Design the front half of the clamp that holds a porcelain post on a pole-mounted fuse. The post is 68 mm in diameter and straight for 35 mm of height between its sheds. The rear half has flat ears whose inner faces stand 5.5 mm behind the post's axis, with holes for two M8 carriage bolts 49 mm to each side of it, at mid-height. The bolts have 8 mm square necks, and their heads lie on this half. A lineman's upward push tips the post backwards in the clamp with about 21 N·m, and wind on a cable tips it sideways with 30 N·m. It lives outdoors for 25 years without paint, and 20,000 are needed a year.

At 20,000 a year a pressed strip is the cheap answer: 3 mm S235, 30 mm high, hot-dip galvanised after forming. The strip wraps 147° of the post and turns out into flat ears through bends of 3 mm inside radius, one thickness.

The ears' inner faces stand 5.5 mm in front of the axis. That leaves an 11 mm gap to the rear half, so the bolts pull on the post and not ear against ear. Square 9 mm holes hold the bolts' necks, and one spanner tightens them from behind.

The ears are the soft spot. They fold at about 1 kN per bolt, since 30 × 3²/4 × 235 N·mm acts over 15 mm. Two bolts at that force resist 2 kN × 15 mm = 30 N·m, enough for the lineman's 21. The sideways grip is to be tested, and the tightening torque must be limited.

CAD program (OpenSCAD, mm):

```openscad
// Band.

$fn = 192;

CORE_D = 68;
BAND_H = 30;
BAND_T = 3;
BAND_BEND = 3;
BAND_GAP = 11;
EAR_END = 60;
EAR_R = 3;
BOLT_Y = 49;
BOLT_SQUARE = 9;
BOLT_HOLE = 9;

square = true;
eps = 0.01;

reach = CORE_D / 2 + BAND_T + BAND_BEND;
ear = BAND_GAP / 2 + BAND_T + BAND_BEND;
turn = acos(ear / reach);
bend_y = reach * sin(turn);

// Points of an arc, without its last one.
function arc(centre, r, from, to) =
    let (n = ceil($fn * abs(to - from) / 360))
    [for (i = [0 : n - 1])
        let (a = from + (to - from) * i / n)
        centre + r * [cos(a), sin(a)]];

// One face of the bent strip, from ear to ear, at a depth into its thickness.
function band_face(depth) =
    let (x = BAND_GAP / 2 + depth, bend = BAND_BEND + BAND_T - depth)
    concat(
        [[x, -EAR_END - eps]],
        arc([ear, -bend_y], bend, 180, 180 - turn),
        arc([0, 0], CORE_D / 2 + depth, -turn, turn),
        arc([ear, bend_y], bend, 180 + turn, 180),
        [[x, bend_y], [x, EAR_END + eps]]
    );

function reversed(points) = [for (i = [len(points) - 1 : -1 : 0]) points[i]];

// One half of the clamp, from ear to ear.
module strip() {
    linear_extrude(BAND_H + 2 * eps, center = true)
        polygon(concat(band_face(0), reversed(band_face(BAND_T))));
}

// The band seen along x, with the rounded corners of the ears.
module outline() {
    offset(r = EAR_R)
        square([2 * (EAR_END - EAR_R), BAND_H - 2 * EAR_R], center = true);
}

module bolt_holes() {
    for (y = [-BOLT_Y, BOLT_Y])
        translate([y, 0])
            if (square)
                square(BOLT_SQUARE, center = true);
            else
                circle(d = BOLT_HOLE);
}

difference() {
    intersection() {
        strip();
        rotate([90, 0, 90])
            linear_extrude(reach)
                outline();
    }
    rotate([90, 0, 90])
        linear_extrude(BAND_GAP)
            bolt_holes();
}
```
